On a rover arm's wrist, a small gearmotor sits beside the wrist block, behind a flat plate. It needs protection from sand and knocks.

Datum: the wrist's pitch axis, which is x; z points toward the tool and y toward the motor.
- The cover seats on the plate's rear face at z = 27. Two 2.9 mm tapping screws come through the plate at x = ±22, y = 51, and reach 11.5 mm beyond it.
- Motor: axis at y = 50, 25 mm diameter, ending at z = -49.
- Its plug, 10 mm in diameter, lies at z = -43 and points toward y = 0, reaching y = 18. It is locked by hand before the cover goes on.
- The wrist block's side is at y = 22, and the block ends at z = -20.
- The wrist swings ±90 degrees between plates 72 mm apart. Stay within 87 mm of the pitch axis.
- One a year.

Because the plug is locked first, a closed box could never be fitted. I give the wall that faces the wrist block an 11 mm slot, open at the mouth and running back to the plug. The cover slides over motor and plug together, and most of the slot ends up behind the block's side. The rest does not: from the block's end to the plug, 18 mm of it would stay open and let in sand. So a strip of soft rubber, 0.5 mm thick, 20 mm wide and 80 mm long, is glued over the slot from outside before the cover is fitted. It has a 9 mm hole for the plug, centred 70 mm from the mouth, and a slit down the middle from the mouth to that hole, so that its lips part for the plug and close again once the plug sits in the hole. The glue holds it on 4.5 mm of wall along each side of the slot and must stay off the lips; 2.5 mm is left between strip and block. The strip is cut from sheet as a piece of its own, so the model shows the printed cover alone.

The shell is 66 mm wide, which leaves 3 mm to each plate as it swings. It runs from y = 25 to 67 and is 80 mm long, 2.5 mm more than the motor needs inside. Its far corner passes 85 mm from the pitch axis. The rear corners are rounded to 23.5 mm.

It is printed in PA12 with a 1.5 mm wall; a single cover pays for no mould. Two 8 mm bosses, 15 mm long, take the screws in 2.3 mm holes 13 mm deep. A rib ties each boss to the side wall, because a free-standing post that slim could snap.

The model, in OpenSCAD:

```openscad
// Wrist cover. Over the tool motor; stands on z = 0, the plate's rear face (z = 27 from the pitch axis), and reaches back along -z. A slot lets it slide on and off over the locked plug.

$fn = 180;
eps = 0.01;

PLUG_D = 10;
TOOL_MOTOR_SOCKET = -75;
MOTOR_WALL = 3;
TOOL_PLATE_T = 8;
WRIST_COVER_SCREWS = [[-22, 51], [22, 51]];
half = 33;  // half x
low = 25;   // from y
top = 67;   // to y
long = 80;  // length
WRIST_COVER_BOSS = 15;
wall = 1.5;

// The cross-section, w inside the outer skin.
module shape(w) {
    hull()
        for (s = [-1, 1]) {
            translate([s * (half - 8), low + 8]) circle(8 - w);
            translate([s * (half - 16), top - 16]) circle(16 - w);
        }
}

// The outline seen along y, with its rounded rear end.
module outline(w) {
    hull() {
        for (s = [-1, 1])
            translate([s * (half - 23.5), 23.5 - long]) circle(23.5 - w);
        translate([w - half, 0]) square([2 * (half - w), 1]);
    }
}

// Extrudes an XZ profile between two levels of y.
module slab_y(from, to) {
    translate([0, to, 0])
        rotate([90, 0, 0])
            linear_extrude(to - from) children();
}

module body(w, end = 0) {
    intersection() {
        translate([0, 0, -long - 1]) linear_extrude(long + 1 + end) shape(w);
        slab_y(low - 1, top + 1) outline(w);
    }
}

module screw_boss() {
    translate([0, 0, -WRIST_COVER_BOSS]) cylinder(d = 8, h = WRIST_COVER_BOSS);
}

difference() {
    union() {
        difference() {
            body(0);
            body(wall, eps);
        }
        for (p = WRIST_COVER_SCREWS) {
            translate(p) screw_boss();
            translate([p[0] > 0 ? p[0] : 1 - half, p[1] - 1.5, -WRIST_COVER_BOSS])
                cube([half - 1 - abs(p[0]), 3, WRIST_COVER_BOSS]);
        }
    }

    for (p = WRIST_COVER_SCREWS)
        translate([p[0], p[1], 2 - WRIST_COVER_BOSS])
            cylinder(d = 2.3, h = WRIST_COVER_BOSS - 2 + eps);

    // closed by a slit rubber strip, 0.5 x 20 x 80, glued on from outside
    slab_y(low - eps, low + wall + eps)
        hull()
            for (z = [TOOL_MOTOR_SOCKET + TOOL_PLATE_T - MOTOR_WALL, 0])
                translate([0, z]) circle(d = PLUG_D + 1);
}
```
